The crankshaft of a home exerciser drives a belt pulley of glass-filled nylon, and this part carries up to 60 N m between the pulley and its round steel hub, indoors. Measured outward from the pulley's flat seat, which is 98 mm across and 3.5 mm thick, the hub is 31.75 mm in diameter and runs from -10 to +14.5 mm; it has two M6 set screws centred at +10 mm, at 0 and 90 degrees, which must stay reachable, and a fixed cover starts at +10 mm outside the hub. The seat has four 6.6 mm holes on a 38 mm radius, the first at 22.5 degrees and the others every 90 degrees, and we need 20,000 parts a year.

The torque has to spread into plastic, so a flat steel disc covers the whole 98 mm seat. S235 plate of 4.76 mm is enough, and at this volume a compound die blanks it and pierces every hole in one stroke, which keeps the bolt holes true to the centre.

Four M6 bolts share the torque: 60,000 / (4 × 38) = 395 N each. Their 6.6 mm holes leave 7.7 mm to the rim and over 18 mm to the centre hole, so the bolt heads stay clear of the weld.

The centre hole is 32.15 mm, 0.4 mm over the hub, so the disc slips on and is welded. The set screws' holes begin 7 mm above the seat. The plate leaves 2.2 mm below them, so the weld is stitched between the screws and does not run past them. The disc is powder coated after welding.

The part in FreeCAD (millimetres):

```python
"""Pulley flange."""

import math

import FreeCAD as App
import Part
from FreeCAD import Vector


def weld_hole(d):
    """A 64th of an inch over the tube or bar that is welded into it."""
    return d + 25.4 / 64


THICK_PLATE = 4.76
M6_HOLE = 6.6
CRANK_HUB_D = 31.75
FLANGE_D = 98

flange = Part.makeCylinder(FLANGE_D / 2, THICK_PLATE)
holes = [Part.makeCylinder(weld_hole(CRANK_HUB_D) / 2, THICK_PLATE + 2, Vector(0, 0, -1))]
for i in range(4):
    angle = math.radians(22.5 + 90 * i)
    pos = Vector(38 * math.cos(angle), 38 * math.sin(angle), -1)
    holes.append(Part.makeCylinder(M6_HOLE / 2, THICK_PLATE + 2, pos))

result = flange.cut(holes)
Part.show(result)
```
